- Holds a 6 kg battery down in its tray while a cleaning robot is driven, carried or stood on end.
- Battery: 170 mm wide, with a flat top.
- Tray: a level lip on each side, from 87.5 to 113.5 mm off the battery's centre line and 80 mm long. Each has an M5 thread 103 mm from the centre line.
- The lips' tops are 2.8 mm above the battery; a 4 mm foam pad, 150 x 36 mm, goes between.
- Load: twice the battery's weight, 118 N upward.
- The battery comes out often, without tools. Its folding handle lies under the strap.
- Damp enclosure. One per robot, 200 a year.

The lips already stand above the battery, so the strap can stay flat: one laser-cut blank of 5052 with no bends.

It is 227 mm long, which brings its ends flush with the lips' outer edges, and 40 mm wide, enough to cover the pad. Two 5.5 mm holes, 206 mm apart, take thumb screws, so no tool is needed. The foam is squeezed by 1.2 mm and takes up differences in battery height. Corners of 6 mm radius and tumbled edges suit a part that is handled often.

Bending sets the thickness. Taking all 118 N at mid-span, the moment is 118 × 206 / 4 = 6.1 N m. A 40 x 3 mm section has a modulus of 60 mm³, so it sees 101 MPa against a yield of 193. At 2 mm the same load would give 228 MPa and leave the strap bent.

CAD program (FreeCAD, mm):

```python
"""Battery strap."""

import FreeCAD as App
import Part
from FreeCAD import Vector

CLEAR = {3: 3.4, 4: 4.5, 5: 5.5, 6: 6.6, 8: 9}
SHEET = 2
SIDES = (-1, 1)
BATTERY = (170, 250, 100)
TRAY_X = BATTERY[0] / 2 + 0.5 + SHEET
TRAY_LIP = 26
STRAP_T = 3
STRAP_W = 40
STRAP_SCREW_X = 103


def holes(height, *rows):
    """Cylinders to cut round holes; each row is (diameter, centres)."""
    return [
        Part.makeCylinder(d / 2, height, Vector(x, y, 0))
        for d, centres in rows
        for x, y in centres
    ]


length = 2 * (TRAY_X + TRAY_LIP)
strap = Part.makeBox(length, STRAP_W, STRAP_T, Vector(-length / 2, -STRAP_W / 2, 0))
corners = [
    e for e in strap.Edges
    if e.BoundBox.ZLength > STRAP_T / 2
]
strap = strap.makeFillet(6, corners)
strap = strap.cut(holes(STRAP_T, (CLEAR[5], [(s * STRAP_SCREW_X, 0) for s in SIDES])))

result = strap
Part.show(result)
```
